Four status lights show people which way a cleaning robot is facing and that it is awake. Design the window that covers each one.

It fills an opening of 240.3 x 16.3 mm with 4 mm corner radii. Three of the openings are in panels 4 mm thick, the fourth is in a cover 3.5 mm thick, and one window must suit them all. Behind it lies a green LED strip, 230 x 10 x 2 mm, which needs a flat back level with the inner face of the panel.

The panels are wiped and sprayed with cleaning water every day, so no dirt trap may form at the front. There is no load beyond a hand with a cloth. Number needed: 240 a year.

A flat strip does the whole job, so I cut it by laser from green acrylic sheet. The beam leaves a smooth edge, and the coloured sheet keeps the window green even when the light is off.

At 240 x 16 mm it has 0.15 mm of room all round, enough to drop in and narrow enough for a thin line of adhesive to close. The corners repeat the opening's 4 mm radius.

The thickness is 5 mm. With the back level with the panel's inner face, the front stands 1 mm proud of the 4 mm panels and 1.5 mm proud of the 3.5 mm cover. A 3 mm sheet would sit 1 mm deep in the thicker panels and leave a trough for dirty water.

CAD program (OpenSCAD, mm):

```openscad
// Light lens.

$fn = 96;

LENS_L = 240;
LENS_W = 16;
LENS_T = 5;
LENS_R = 4; // corner radius

module rounded(l, w, r) {
    offset(r = r)
        square([l - 2 * r, w - 2 * r], center = true);
}

linear_extrude(height = LENS_T)
    rounded(LENS_L, LENS_W, LENS_R);
```
